Job: close the open side of a robot's elbow housing, which holds a motor, plugs and cables. It comes off whenever a plug is checked.

Interfaces, from the elbow axis, forward and up:
1. The housing's flat rim spans -139 to 98 forward and -155 to 118 up. Its lower rear corner is cut off at a slant, and its upper front corner is stepped back to 55 forward.
2. The opening spans -124 to 78 and -140 to 105.
3. M4 threads: (-120, 111), (35, 111), (87, 20), (87, -100), (30, -147), (-90, -147), (-131, -45), (-131, 50).
4. A motor's encoder ends 8 mm inside the rim and must not be touched.

Loads and surroundings: a hand pressing with 100 N, welding dust, some spatter. The elbow is carried at the end of a long arm, so grams count. 500 a year.

The rim is flat, so a flat sheet closes it. Aluminium 5052 keeps it light and stands spatter. It is laser-cut and tumbled, with no bending.

Thickness comes from the encoder. At 2 mm, 100 N in the middle of the 202 mm wide opening bends the sheet by about 0.0135 x 100 x 202² / 51,000 = 1.1 mm, well short of the 8 mm gap. Thicker sheet would only add weight.

The outline is 234 x 271 mm and stays inside the rim all round, by 0.6 mm at the tightest place, because a cast edge varies. It repeats the slanted rear corner and the stepped front one. Eight 4.5 mm holes take the M4 screws, and the corners are rounded by 8 to 24 mm.

CAD program (CadQuery, mm):

```python
"""Elbow side cover."""

import cadquery as cq

CLEARANCE = {3: 3.4, 4: 4.5, 5: 5.5, 6: 6.6, 8: 9, 10: 11, 16: 18}
SIDE_COVER = [(-138, 117, 8), (-138, -88, 18), (-108, -154, 24), (96, -154, 8), (96, 73, 8), (80, 73, 12), (54, 95, 10), (54, 117, 8)]
SIDE_COVER_SCREWS, SIDE_COVER_THICK = [(-120, 111), (35, 111), (87, 20), (87, -100), (30, -147), (-90, -147), (-131, -45), (-131, 50)], 2


cover = cq.Workplane("XY").polyline([c[:2] for c in SIDE_COVER]).close().extrude(SIDE_COVER_THICK)
for x, y, radius in SIDE_COVER:
    cover = cover.edges(cq.selectors.NearestToPointSelector((x, y, SIDE_COVER_THICK / 2))).fillet(radius)

cover = (
    cover.faces(">Z")
    .workplane(origin=(0, 0, 0))
    .pushPoints(SIDE_COVER_SCREWS)
    .hole(CLEARANCE[4])
)

result = cover
```
